The third reduction in a servo needs its wheel. An 11-tooth hardened pinion drives it: module 0.4, 20 degrees, profile shift +0.4, tip diameter 5.4 mm, centres 9.5 mm apart. The wheel must turn 36/11 times slower and pass on 0.54 N m at stall.

It does so through a second hardened pinion on its own axis. This ends in ten stub teeth, module 0.5 with a shift of +0.42, cut down to 5.42 mm across.

Heights are from the top of the output wheel, which passes below and overlaps this one. The stub teeth run from 0.6 to 2.9 mm, the driving pinion reaches up to 2.9 mm, and a thrust face that the wheel must not touch lies at 3.1 mm. Keep 0.5 mm clear of the output wheel. Its shaft, 6.5 mm across, rises past the rim of this one, 11 mm from axis to axis, and must not be touched. Moulded seats let the centres wander by about 0.1 mm. We make 100,000 servos a year.

The ratio gives 36 teeth. The tooth force is 0.54 N m / 7.3 mm = 74 N, and the height leaves room for little more than 2 mm of face. At 2.2 mm and a form factor of 0.34 the root sees about 250 MPa. The flanks are pressed harder still, so the wheel is case-hardened 16MnCr5 like the pinions it meets.

It is a plain disc: parted from bar, broached, hobbed, then hardened. The hole copies the ten stub teeth, 0.02 mm smaller across their tips. Tooth flanks carry the torque, and the light press spares the bore of the pinion inside.

A profile shift of -0.14 suits the 9.5 mm centres, with a 15.05 mm tip diameter. The tips pass the output shaft with 0.225 mm to spare. The teeth are thinned by 0.08 mm to give the mesh some room when the centres wander or hardening moves the teeth. With the pinion's own 0.015 mm it makes 0.095 mm; centres 0.1 mm closer take up 0.076 mm and leave 0.019 mm. Thinned by only 0.05 mm, the flanks would jam by 0.01 mm. The tips have 0.115 mm to the pinion's root, so they still clear it by 0.015 mm; at 15.1 mm across they would have 0.09 mm and strike it. The wheel lies from 0.6 to 2.8 mm, leaving 0.1 mm of pinion above it to take the thrust.

The part in CadQuery (millimetres):

```python
"""Wheel 3. Its lower face lies on z = 0, which is 0.6 mm above the top of the output wheel."""

import math
import cadquery as cq


class Gear:
    def __init__(self, teeth, module, shift, tip, thinned):
        self.teeth = teeth
        self.module = module
        self.shift = shift
        self.tip = tip
        self.thinned = thinned


PRESSURE_ANGLE = 20
LITTLE, MUCH = 0.015, 0.08  # off a gear's teeth; a fast mesh takes more backlash, which the output hardly feels: here enough for centres 0.1 closer
PINION_1 = Gear(12, 0.3, 0.4, 4.35, LITTLE)
PINION_2, WHEEL_3 = Gear(11, 0.4, 0.4, 5.4, LITTLE), Gear(36, 0.4, -0.14, 15.05, MUCH)
PINION_3 = Gear(10, 0.5, 0.42, 6.3, LITTLE)
WHEEL_3_T = 2.2
SPIGOT_GRIP = 0.02
WHEEL_PILOTS = {PINION_1: 3.3, PINION_2: 3.9, PINION_3: 4.4}  # drilled for the broach


def pitch_d(gear):
    return gear.module * gear.teeth


def root_d(gear):
    return gear.module * (gear.teeth - 2.5 + 2 * gear.shift)


def spigot_d(gear):
    """A pinion's teeth are turned down to the middle of their working depth."""
    return gear.module * (gear.teeth + 2 * gear.shift)


def polar(radius, degrees):
    return radius * math.cos(math.radians(degrees)), radius * math.sin(math.radians(degrees))


def half_tooth(gear, radius):
    """Half the angle that an involute tooth covers at a radius, in degrees."""
    involute = lambda a: math.tan(a) - a
    pressure = math.radians(PRESSURE_ANGLE)
    thick = gear.module * (math.pi / 2 + 2 * gear.shift * math.tan(pressure)) - gear.thinned
    base = pitch_d(gear) / 2 * math.cos(pressure)
    return math.degrees(thick / pitch_d(gear) + involute(pressure) - involute(math.acos(min(1, base / radius))))


def toothed(gear, tip=None, root=None):
    """The outline of a spur gear, a tooth on +x; tip and root cut it short."""
    high, low = (tip or gear.tip) / 2, (root or root_d(gear)) / 2
    foot = max(low, pitch_d(gear) / 2 * math.cos(math.radians(PRESSURE_ANGLE)))
    middle = (foot + high) / 2
    step = 360 / gear.teeth
    land, flank, base, gap = [half_tooth(gear, r) for r in (high, middle, foot, low)]
    outline = cq.Workplane("XY").moveTo(*polar(low, -gap))
    for k in range(gear.teeth):
        a = k * step
        if foot > low:
            outline = outline.lineTo(*polar(foot, a - base))
        outline = (
            outline.threePointArc(polar(middle, a - flank), polar(high, a - land))
            .threePointArc(polar(high, a), polar(high, a + land))
            .threePointArc(polar(middle, a + flank), polar(foot, a + base))
        )
        if foot > low:
            outline = outline.lineTo(*polar(low, a + gap))
        outline = outline.threePointArc(polar(low, a + step / 2), polar(low, a + step - gap))
    return outline.close()


def spigot_hole(pinion):
    """The broached hole in a wheel that takes its pinion's stub teeth."""
    return toothed(pinion, spigot_d(pinion) - SPIGOT_GRIP, WHEEL_PILOTS[pinion])


gear = WHEEL_3
thickness = WHEEL_3_T
its_pinion = PINION_3

result = toothed(gear).extrude(thickness).cut(spigot_hole(its_pinion).extrude(thickness))
```
